- Carries the glass code disc of an optical encoder on a motor shaft's rear end.
- Datum: the housing's rear face, z to the rear.
- Shaft: 4.99 mm ground diameter, plain, ending at z = 9.
- Code disc: 20 mm outside, 7.3 mm bore, 0.8 mm thick, front face at z = 8.05. Its tracks are centred under a camera before the bond cures.
- Turn-counting magnet: a ring 9 x 7.1 x 1.2 mm, directly behind the disc.
- The disc's height must be adjustable by 0.5 mm either way on assembly, then locked. Tools reach in from the side at 210 and 330 degrees.
- Fixed parts: a plate up to z = 1.5, a lamp 5.65 mm from the axis between z = 2.5 and 7, and a circuit board at z = 11. Under the board, from 6 mm off the axis outward, sit the detector and its glass grating, whose front face is at z = 9.1. The disc is to run 0.25 mm in front of the grating.
- Up to 6000 rpm, near 100 °C. 50,000 a year.

A disc that wobbles spoils the reading, so its shoulder and the bore are turned in one chucking. Brass cuts cleanly, and being non-magnetic it doesn't short the ring magnet.

The 5 mm H6 bore slides on the shaft with about 0.01 mm of play. Height is set by sliding the hub, and two M2.5 set screws, 120 degrees apart, lock it. They sit 2.5 mm from the front end, well away from the bonded disc. The 10 mm body gives them 2.5 mm of wall and passes the lamp by 0.65 mm.

The body ends in a shoulder 5.65 mm up, which carries the disc. Beyond it a 7 mm seat, 2 mm long, matches disc and magnet together. In the disc's 7.3 mm bore it leaves 0.15 mm all round for centring, while the magnet fits closer.

Overall the hub is 7.65 mm long, from z = 2.4 to 10.05. That leaves 0.9 mm to the plate and 0.95 mm to the board, enough for the 0.5 mm setting. The disc itself has only 0.25 mm to the grating, so the hub is slid back against a feeler between the two and then locked; the 0.5 mm is there to follow the grating wherever it really lies.

The part in FreeCAD (millimetres):

```python
"""Encoder hub. Slides on the shaft's end, where two set screws hold it.

Built from its front end at z = 0, which lies 2.4 behind the housing's rear face; Z points to the rear.
REAR_Z, BOARD_Z and the other stations count from the motor's mounting face, 98 in front of the housing's rear face.
"""

import math

import FreeCAD as App
import Part
from FreeCAD import Vector

EDGE = 0.3
REAR_Z = 98
STUB_D = 5
SLEEVE_L = 11
CODE_HUB_Z, CODE_HUB_D, CODE_SEAT_D, SET_SCREW_D, SET_SCREW_Z, SET_SCREW_ANGLES = 100.4, 10, 7, 2.5, 102.9, (210, 330)
CODE_DISC_T = 0.8
RING_MAGNET_T = 1.2
DETECTOR, GRATING_T, OPTIC_GAP = (4, 4, 1.4), 0.5, 0.25  # set by sliding the hub, 0.5 either way; thrust closes it by 0.16 at most, heat opens it by 0.06
BOARD_Z = REAR_Z + SLEEVE_L
CODE_DISC_Z = BOARD_Z - DETECTOR[2] - GRATING_T - OPTIC_GAP - CODE_DISC_T

CODE_HUB_L, CODE_SHOULDER = CODE_DISC_Z + CODE_DISC_T + RING_MAGNET_T - CODE_HUB_Z, CODE_DISC_Z - CODE_HUB_Z

hub = Part.makeCylinder(CODE_HUB_D / 2, CODE_SHOULDER)
seat = Part.makeCylinder(CODE_SEAT_D / 2, CODE_HUB_L - EDGE - CODE_SHOULDER, Vector(0, 0, CODE_SHOULDER))
lead_in = Part.makeCone(CODE_SEAT_D / 2, CODE_SEAT_D / 2 - EDGE, EDGE, Vector(0, 0, CODE_HUB_L - EDGE))
hub = hub.multiFuse([seat, lead_in]).removeSplitter()
hub = hub.cut(Part.makeCylinder(STUB_D / 2, CODE_HUB_L))

for angle in SET_SCREW_ANGLES:
    outward = Vector(math.cos(math.radians(angle)), math.sin(math.radians(angle)), 0)
    start = outward + Vector(0, 0, SET_SCREW_Z - CODE_HUB_Z)
    hub = hub.cut(Part.makeCylinder(SET_SCREW_D / 2, CODE_HUB_D / 2, start, outward))

result = hub
Part.show(result)
```
